Guests watch sausages roll through a window in a machine's front. This part closes that window against spatter and fingers.

Sizes are from the case's front left corner on the table: X right, Y rearward, Z up.
- The window is X 437 to 757, Z 345 to 413, in painted sheet from Y 0 to 1.2. The pane goes behind it.
- From X 657 rightward the sheet ends at Z 332, and nothing may show below that edge.
- A frame tube runs behind the sheet, from Z 413.8 upward.
- A frying pan at 220 °C tips behind the window. For a moment its corner rises to Z 352, with its front at Y 16. The head of a thumb screw under it reaches forward to Y 12.5, and stands there at Z 337 when the pan is fully tipped.
- A bean deflector stands behind the window's right part. Its front edge is at Y 6: upright at X 700 from Z 369 to the tube, then along the tube to X 752.
- No load but a hand's push while cleaning. One piece a year.

A clear flat pane is wanted, cut to one outline. Acrylic 3 mm thick takes a push without breaking, stays clear and leaves the laser with a smooth edge. Glass would take more heat, but it could break over food.

The pane laps the window by 10 mm at both sides and below. All three laps take 8 mm foam tape, so the front shows no screws. The lower lap ends at Z 335, 3 mm above the sheet's edge. At the top there is no room for a lap: the pane stops at 413.3, half a millimetre under the tube. It measures 340 by 78.3 mm, with 2 mm corners.

Held at its sides alone, the pane would be too limp for a push. It would span 322 mm between the tapes, and its section has 78.3 × 3³ / 12 = 176 mm⁴. With nothing behind it, 20 N in the middle would bow it 20 × 322³ / (48 × 3000 × 176) = 26 mm. The deflector would catch it, but the middle would still move about 7 mm toward the hot pan. So the lower lap is taped too, from X 437 to 757, before the pane is fitted. That holds it where the pan comes near: the pane can only tilt about this tape, at Z 340. Even if its middle, 34 mm higher, still gave 7 mm, it would move only 7 × 12 / 34 = 2.5 mm at Z 352, where the pan's corner passes.

With 1 mm of tape its rear face is at Y 5.2. That is 0.8 mm clear of the deflector, so a thicker pane won't go in. The pan's corner passes 11 mm behind it, and the thumb screw's head comes within 7 mm. Acrylic softens near 100 °C. The pass is short, but the pane's temperature must be tested with a hot pan.

The model, in CadQuery:

```python
"""Fascia pane."""

import cadquery as cq

SKIN = 1.2
PLATE = 3
TUBE = 20
ROOF = 435
EAVE = ROOF - SKIN
RAIL_LOW = EAVE - TUBE
WINDOW = (437, 757, 345, 413)
TAPE_T = 1  # foam tape between sheet and pane, at both sides and below

x0, x1, z0, _ = WINDOW
pane = (
    cq.Workplane("XY", origin=(x0 - 10, SKIN + TAPE_T, z0 - 10))
    .box(x1 - x0 + 20, PLATE, RAIL_LOW - 0.5 - (z0 - 10), centered=False)
    .edges("|Y")
    .fillet(2)
)

result = pane
```
